Background: sample tubes stand loosely in a rack, and a robot lowers a pipette tip into each. This part centres all 36 tubes gently, so that the tip does not hit a rim.

- Tubes are 16 mm across, in 3 columns at 22 mm and 12 rows at 21 mm about the rack's centre.
- It lies on a metal plate of 74 × 268 mm. The plate has 17 mm holes, each with diagonal notches 5 mm wide that reach 11.5 mm from the tube's axis.
- Four hexagonal spacers, 5.5 mm across flats, stand on the plate at ±32 and ±129 mm.
- Pushing a tube in or pulling it out takes under 2 N, so the tube does not jerk and spill.
- It stands ethanol, UV-C light and spilt sample.
- 300 a year.

To centre a tube from all sides with little force, each opening has four short fingers on the diagonals, over the plate's notches, where they can bend down. They are 3 mm wide and run from a root 11 mm from the axis to a tip at 7.6. The tube's radius is 8, so each finger is bent by 0.4 mm of overlap. A 1 mm gap on each side frees it from the sheet.

In 1 mm silicone a finger 3.4 mm long bends with roughly 0.1 N, so four stay far below 2 N; the real pull depends on friction and is to be tested.

The outline matches the plate. Holes of 7 mm clear the spacers, which measure 6.35 mm across corners.

Silicone stands ethanol and UV better than most rubbers. The mat is laser-cut flat from sheet, with no mould, and glued to the plate with the fingers left free.

The part in CadQuery (millimetres):

```python
"""Rack mat."""

import cadquery as cq

THIN = 1
RACK = (74, 268)
RACK_PITCH = (22, 21)
TUBE = (16, 88)
FINGER, FINGER_ROOT, FINGER_GRIP = 3, 11, 0.4


def cross(width):
    """Two crossed bars that reach out to the finger roots."""
    bar = cq.Workplane("XY").rect(2 * FINGER_ROOT, width).extrude(THIN)
    return bar.union(cq.Workplane("XY").rect(width, 2 * FINGER_ROOT).extrude(THIN))


opening = (
    cq.Workplane("XY")
    .circle(TUBE[0] / 2 + 1)
    .extrude(THIN)
    .union(cross(FINGER + 2))
    .cut(cross(FINGER))
    .rotate((0, 0, 0), (0, 0, 1), 45)
    .union(cq.Workplane("XY").circle(TUBE[0] / 2 - FINGER_GRIP).extrude(THIN))
)
openings = (
    cq.Workplane("XY")
    .rarray(*RACK_PITCH, 3, 12)
    .eachpoint(lambda loc: opening.val().moved(loc))
)

mat = (
    cq.Workplane("XY")
    .rect(*RACK)
    .extrude(THIN)
    .edges("|Z")
    .fillet(3)
    .faces(">Z")
    .workplane(origin=(0, 0, THIN))
    .rarray(RACK[0] - 10, RACK[1] - 10, 2, 2)
    .hole(7)
    .cut(openings)
)

result = mat
```
